This is the elbow between the floor end of a suction pool cleaner and its leaning body. Datum: floor z = 0, on the vertical axis of a soft disc; x points toward the lean.

- Below: a bearing ring 112 mm across and 2 mm thick, with a flat at x = -54.8, sits flush in the underside at z = 19. The disc turns beneath, its top at z = 18.5, out to 61 mm radius.
- Above: a shell leaning 45° on an axis through z = 37. It joins 24 mm up that axis, on a plane 5° nearer level, as an oval reaching 53 mm back, 45.3 mm forward and 41 mm aside, with a 2.3 mm wall. Its keel, 37 mm wide, reaches 46 mm forward.
- A valve chamber, 66 × 35 mm inside with a 56 mm wide flange, stands on that joint. Surges lift it with up to 235 N.
- A duct rises through it from x = -2 to 38, 34 mm wide. Above z = 30 its two ends are open, and only its side walls go on up.
- A pendulum sweeps 74 mm radius about a point 105 mm up the axis. It is 33 mm wide, and goes in and out from below through the foot.
- Water needs a second way in from the side.
- Chlorine, sun; 20,000 a year.

The foot joins a level bearing to a leaning shell and must pass water and a duct, so it is a hollow ASA moulding with walls of about 2.3 mm. ASA stands sunlight and can be solvent cemented to its neighbours.

A 4 mm flange of 63 mm radius covers the disc's bearing face, with lugs at toe and heel. The ring's recess has a matching flat, which clocks it.

On the joint plane a deck rises 3 mm inside the shell's wall and locates it. The deck is ramped on the belly side so that it leaves the mould upward. A step on the heel carries the keel. The valve chamber's flange is cemented to the deck. A fence 3 mm high on each side takes its outward push under surge, and a lip at each end of the opening locates it. The lips are cut back to clear the pendulum by 3.5 mm.

The opening runs from x = -3 to 40 and is 34.6 mm wide, which clears the duct and passes the pendulum with 0.8 mm a side. One rounded triangular port of about 390 mm² admits side water, and is the only feature that needs its own slide.

The part in CadQuery (millimetres):

```python
"""Foot. The elbow from the floor to the leaning body; its deck carries the valve body."""

import math
import cadquery as cq

WALL = 2.3  # of the rigid mouldings
DRAFT = 0.7
GLUE = 0.1  # bond line of a solvent-cemented joint
PLAY = 0.2  # running clearance a side
THROUGH = 200  # reach of a cut that passes right through
LEAN, AXIS_Z = 45, 37  # the leaning body's axis, and the height at which it crosses the disc's axis
NECK_FLANGE_R = 56
NECK_FLAT_X = -54.8
NECK_FLANGE_T = 2
FLANGE_R, FLANGE_Z, FLANGE_T, FLANGE_EDGE = 63, 19, 4, 2
FLANGE_TOP = FLANGE_Z + FLANGE_T
TOE_X, TOE_R, HEEL_R, HEEL_W, LUG_BLEND = -69, 20, 68, 56, 4
SKIRT_R, SKIRT_BLEND, KEEL_STEP = 55.5, 4, 10
PORT, PORT_R, PORT_FROM = [(-0.5, 52), (-11, 24.5), (20.5, 28)], 4, 35
HOOD_X, HOOD_STEP, HOOD_END_Z, HOOD_END_R = -28, 1, 36, 25
SEAM_AT, SEAM_TILT = 24, 5  # foot and housing are two mouldings cemented at this seam
DECK_H, DECK_RAMP = 3, 3.5  # the deck stands in the housing as its spigot
FENCE_X, FENCE_T, FENCE_H = (-27, 15), 2, 3  # on the deck, beside the valve body's flange
INLET_X, INLET_HALF = (-3, 40), 17.3  # wide enough to pass the hammer, which is the pendulum
HOUSING = (53, 45.3, 41)  # back, belly and half width at the seam
KEEL_X = 46
BOX_TOP = 141
BOX_HALF = 17
PIVOT_AT = 105
HAMMER_L = 74
HAMMER_HALF = 16.5
SIDE_PLAY, CHAMBER_X = 0.5, 32.9
LIP_PLAY = 3.5
VALVE_FLANGE_HALF = 28
BODY = cq.Location((0, 0, AXIS_Z), (0, 1, 0), LEAN)
FOOT_SEAM = cq.Plane(BODY * cq.Location((0, 0, SEAM_AT), (0, 1, 0), -SEAM_TILT))


def rise(run, angle=DRAFT):
    return run * math.tan(math.radians(angle))


def level(z):
    return cq.Workplane("XY", origin=(0, 0, z))


def seam(offset=0.0):
    return cq.Workplane(FOOT_SEAM).workplane(offset=offset)


def oval(plane, back, belly, half):
    """The body's section."""
    return plane.moveTo((belly - back) / 2, 0).ellipse((back + belly) / 2, half)


def inset(by):
    return by, by, by


def under_hood(by):
    """The inset of a face that lies so far under the skin, where the back is the narrower hood."""
    return by + HOOD_STEP, by, by + HOOD_STEP / 2


def oblong(z, x0, x1, half):
    return level(z).moveTo((x0 + x1) / 2, 0).rect(x1 - x0, 2 * half)


def loft(*sections):
    return cq.Workplane(obj=cq.Solid.makeLoft([section.val() for section in sections], True))


def prism(points, plane="XZ"):
    """A closed profile, carried right through to both sides of its plane."""
    return cq.Workplane(plane).workplane(offset=-THROUGH).polyline(points).close().extrude(2 * THROUGH)


def above_seam(offset=0.0):
    return seam(offset).rect(2 * THROUGH, 2 * THROUGH).extrude(THROUGH)


def skirt(by=(0, 0, 0), down=0.0):
    """The foot's body between the flange and the seam."""
    return loft(
        level(FLANGE_TOP - 1 - down).circle(SKIRT_R - by[2] + 0.2 * down),
        oval(seam(), *(size - d for size, d in zip(HOUSING, by))),
    )


def deck(by, low, high):
    """A step on the seam, ramped on the belly side so that it leaves the mould upward."""
    back, belly, half = (size - d for size, d in zip(HOUSING, under_hood(by)))
    return loft(
        oval(seam(low), back, belly, half),
        oval(seam(high), back - 0.3, belly - DECK_RAMP, half - 0.5),
    )


def port():
    """The side port, a second way in for water: it keeps the disc from sticking fast."""
    profile = cq.Wire.makePolygon([cq.Vector(x, z, 0) for x, z in PORT], close=True)
    profile = profile.fillet2D(PORT_R, profile.Vertices())
    sections = [
        profile.offset2D(rise(y - PORT_FROM + 5))[0].moved(cq.Location((0, -y, 0), (1, 0, 0), 90))
        for y in (PORT_FROM, 2 * FLANGE_R)
    ]
    return cq.Workplane(obj=cq.Solid.makeLoft(sections, True))


def inlet():
    return loft(*(
        oblong(z, INLET_X[0] - more, INLET_X[1] + more, INLET_HALF + more)
        for z, more in ((FLANGE_TOP + 2, 0), (100, 0.8))
    ))


def on_body(x, station):
    """x and z above the floor of a point on the leaning body."""
    point = (BODY * cq.Location((x, 0, station))).toTuple()[0]
    return point[0], point[2]


def deck_at(x):
    return SEAM_AT + DECK_H + rise(x, SEAM_TILT)


def foot_room():
    return (
        skirt(under_hood(WALL), down=FLANGE_T)
        .cut(above_seam(-WALL))
        .union(deck(2 * WALL + 1, -WALL - 0.3, DECK_H - WALL))
    )


def box_half(station):
    return BOX_HALF + rise(BOX_TOP - station)


end = CHAMBER_X - PLAY

# The skirt stands proud of the hood below a line that sweeps round the toe
top = on_body(HOOD_X - 1, 60)
knee = on_body(HOOD_X - 1, HOOD_X - 1 + (HOOD_END_Z - AXIS_Z) / math.sin(math.radians(LEAN)))
hood = (
    prism([top, (-THROUGH, top[1]), (-THROUGH, HOOD_END_Z), knee])
    .edges(cq.selectors.NearestToPointSelector((knee[0], 0, knee[1])))
    .fillet(HOOD_END_R)
)
proud = skirt().cut(hood)

# A lip at each end of the inlet locates the valve body
low = on_body(end, deck_at(end))
half = HAMMER_HALF + SIDE_PLAY + 0.4
lips = (
    prism([
        on_body(-end, deck_at(-end) - 1),
        on_body(end - 1, deck_at(end) - 1),
        low,
        (low[0] - 0.4, low[1] + 20),
        on_body(2.5 - end, 50),
    ])
    .intersect(prism([(-half, 30), (half, 30), (half - rise(70), 100), (rise(70) - half, 100)], "YZ"))
    .cut(
        cq.Workplane("XZ").workplane(offset=-THROUGH)
        .moveTo(*on_body(0, PIVOT_AT)).circle(HAMMER_L + LIP_PLAY).extrude(2 * THROUGH)
    )
)

# A fence on each side takes the outward push of the valve body's flange
(x0, x1), near, ramp = FENCE_X, VALVE_FLANGE_HALF + GLUE, 1.5 * FENCE_H
low, high = on_body(x1, deck_at(x1) - 1)[1], on_body(x0, deck_at(x0) + FENCE_H)[1]
fence = (
    prism([
        on_body(x0, deck_at(x0) - 0.5),
        on_body(x1, deck_at(x1) - 0.5),
        on_body(x1 - ramp, deck_at(x1 - ramp) + FENCE_H),
        on_body(x0 + ramp, deck_at(x0 + ramp) + FENCE_H),
    ])
    .intersect(prism([
        (near, low),
        (near + FENCE_T + rise(high - low), low),
        (near + FENCE_T, high),
        (near, high),
    ], "YZ"))
    .mirror("XZ", union=True)
)

# The skirt blends into the flange
blend_r, blend_top = SKIRT_R + SKIRT_BLEND + 1, FLANGE_TOP + SKIRT_BLEND + 1
blend = (
    cq.Workplane("XZ")
    .moveTo(blend_r, FLANGE_TOP - 0.2)
    .radiusArc((SKIRT_R - SKIRT_BLEND, blend_top), 3 * SKIRT_BLEND)
    .lineTo(0, blend_top)
    .lineTo(0, FLANGE_TOP - 1)
    .lineTo(blend_r, FLANGE_TOP - 1)
    .close()
    .revolve(360, (0, 0), (0, 1))
)

# A step on the heel carries the housing's keel
step_x = on_body(KEEL_X, deck_at(KEEL_X) - DECK_H)[0]
step = (
    oblong(FLANGE_TOP - 1, step_x - KEEL_STEP, step_x + 0.3, box_half(SEAM_AT) + 0.2)
    .extrude(KEEL_STEP + 2, taper=2)
)

rim = (
    level(FLANGE_Z).circle(HEEL_R).extrude(FLANGE_T)
    .intersect(oblong(FLANGE_Z, 0, HEEL_R + 1, HEEL_W / 2).extrude(FLANGE_T))
    .union(level(FLANGE_Z).circle(FLANGE_R).extrude(FLANGE_T))
    .union(level(FLANGE_Z).moveTo(TOE_X + TOE_R, 0).circle(TOE_R).extrude(FLANGE_T))
    .edges("|Z").filter(lambda e: abs(e.Center().y) > 1).fillet(LUG_BLEND)
    .faces(">Z").edges().fillet(FLANGE_EDGE)
)

# The bearing ring's seat
seat = (
    level(FLANGE_Z).circle(NECK_FLANGE_R + 2 * GLUE).extrude(NECK_FLANGE_T, taper=3)
    .intersect(
        oblong(FLANGE_Z, NECK_FLAT_X - 2 * GLUE, THROUGH, THROUGH).extrude(NECK_FLANGE_T, taper=3)
    )
)

result = (
    skirt(inset(HOOD_STEP))
    .union(proud)
    .union(blend)
    .union(step)
    .cut(above_seam())
    .union(rim)
    .union(deck(WALL + GLUE, 0, DECK_H))
    .union(lips)
    .union(fence)
    .cut(foot_room())
    .cut(seat)
    .cut(inlet())
    .cut(port())
)
```
